- A lid is wanted for a table-top therapy unit. It holds the control board, a display window and five keys.
- Datum: centre of the joint with the tub below, z up, front at -y.
- Tub: outline 150 x 154 mm, corners 16 mm. Its lip stands 2 mm high, with its outer face 1.35 mm inside the outline. Screws of 2.9 mm come up at (±62, ±64) and end at z = 7.1.
- Board: 100 x 62 x 1.6 mm, centred at (0, -8), top face at z = 8.6. Holes of 3.2 mm at (±45, -34), (0, -34) and (±45, 18). Screws of 2.9 mm come up through them and end at z = 16.5.
- Window: a clear pane 52 x 24 x 1 mm with 4 mm corners at (0, 11), showing 44 x 16 mm.
- Keys: a rubber mat, 9 mm high, stands on the board and must be held down. Its five 9 mm caps lie at y = -22, 15 mm apart, and end at z = 21.5.
- People lift the unit, about 0.5 kg, by this part.
- 20,000 a year.

The key mat fixes the roof: it stands 9 mm above the board, so the roof's inside is at 17.6 mm and presses it down. With a 2.4 mm wall the outside is at 20 mm, and the keys stand 1.5 mm proud.

I mould the lid in ABS. Every opening and boss points up or down, so the mould needs no slides.

Five bosses hang from the roof to the board's top face, and the board is screwed up against them. Four longer ones reach the joint for the screws from the tub. All are 5.8 mm across at the end with pilots that taper to 2.1 mm and stop 1.8 mm short of the outer face.

The pane lies flush in a 1 mm recess, on a ledge about 4 mm wide for its adhesive. The key holes are 9.8 mm, which leaves 0.4 mm round each cap. Along the rim, a rebate 2.3 mm deep leaves a 1.2 mm outer wall that covers the tub's lip.

CAD program (build123d, mm):

```python
"""Top shell. Carries window, keys and board. The joint with the tub is at z = 40 here, so every z is 40 mm more than in the brief."""

import math
from build123d import *

DRAFT = 1
CASE_W = 150
CASE_D = 154
CASE_H = 60
CASE_R = 16
CASE_EDGE_R = 6
WALL = 2.4
RIM, LIP_H, LIP_PLAY = 40, 2, 0.15
BOSS_D = 5.8
PILOT_D = 2.1
POST_R = 0.6
TOWERS, FEET = ([(i * x, j * y) for i in (-1, 1) for j in (-1, 1)] for x, y in ((62, 64), (46, 60)))
BOARD_T = 1.6
BOARD_Y = -8
BOARD_Z = 47
BOARD_HOLES = [(-45, -26), (0, -26), (45, -26), (-45, 26), (45, 26)]
DISPLAY_Y = 19
KEY_Y = -14
KEY_PITCH = 15
KEYS = 5
WINDOW_W, WINDOW_D, PANE_LAP, PANE_T = 44, 16, 4, 1
KEY_D = 9
KEY_PLAY = 0.4


def tub(width, depth, radius, height, edge, inset=0):
    """A drafted block with round corners that stands on z = 0; inset, it is the room inside."""
    with BuildPart() as part:
        with BuildSketch():
            RectangleRounded(width - 2 * inset, depth - 2 * inset, radius - inset)
        extrude(amount=height - inset, taper=DRAFT)
        fillet(part.edges().group_by(Axis.Z)[-1], edge - inset)
    return part.part


BOARD_SCREWS = [(x, y + BOARD_Y) for x, y in BOARD_HOLES]
KEY_PLACES = [(k - (KEYS - 1) / 2) * KEY_PITCH for k in range(KEYS)]
ROOF, BOARD_TOP = CASE_H - WALL, BOARD_Z + BOARD_T


def cone(diameter, start, end, draft=DRAFT / 2):
    """A drafted round on the Z axis that has its diameter at start and grows toward end."""
    grown = diameter / 2 + abs(end - start) * math.tan(math.radians(draft))
    return Solid.make_cone(diameter / 2, grown, abs(end - start), Plane((0, 0, start), z_dir=(0, 0, end - start)))


def post(places, diameter, start, end, mode=Mode.ADD):
    add([Pos(x, y) * cone(diameter, start, end) for x, y in places], mode=mode)


def roots(part, z):
    """The edges where the posts meet the roof, whose inside is at z."""
    level = part.faces().filter_by(Plane.XY).filter_by_position(Axis.Z, z - 0.01, z + 0.01).sort_by(SortBy.AREA)[-1]
    return [edge for wire in level.inner_wires() for edge in wire.edges()]


def top_room(inset):
    return Pos(0, 0, RIM) * tub(CASE_W, CASE_D, CASE_R, CASE_H - RIM, CASE_EDGE_R, inset)


def rim_outline(inset):
    with BuildSketch(Plane.XY.offset(RIM)) as outline:
        RectangleRounded(CASE_W - 2 * inset, CASE_D - 2 * inset, CASE_R - inset)
    return outline.sketch


def pane_outline(play=0):
    with BuildSketch() as outline:
        RectangleRounded(WINDOW_W + 2 * (PANE_LAP + play), WINDOW_D + 2 * (PANE_LAP + play), PANE_LAP + play)
    return outline.sketch


with BuildPart() as part:
    add(top_room(0))
    add(top_room(WALL), mode=Mode.SUBTRACT)
    extrude(rim_outline(WALL / 2), LIP_H + 2 * LIP_PLAY, mode=Mode.SUBTRACT)
    for places, end in ((TOWERS, RIM), (BOARD_SCREWS, BOARD_TOP)):
        post(places, BOSS_D, end, ROOF)
        post(places, PILOT_D, ROOF + 0.6, end, Mode.SUBTRACT)
    fillet(roots(part, ROOF), POST_R)
    extrude(Pos(0, BOARD_Y + DISPLAY_Y, CASE_H) * pane_outline(LIP_PLAY), -PANE_T, mode=Mode.SUBTRACT)
    with BuildSketch(Plane.XY.offset(ROOF)):
        with Locations((0, BOARD_Y + DISPLAY_Y)):
            RectangleRounded(WINDOW_W, WINDOW_D, 1.5)
        with Locations(*((x, BOARD_Y + KEY_Y) for x in KEY_PLACES)):
            Circle(KEY_D / 2 + KEY_PLAY)
    extrude(amount=WALL, mode=Mode.SUBTRACT)

result = part.part
```
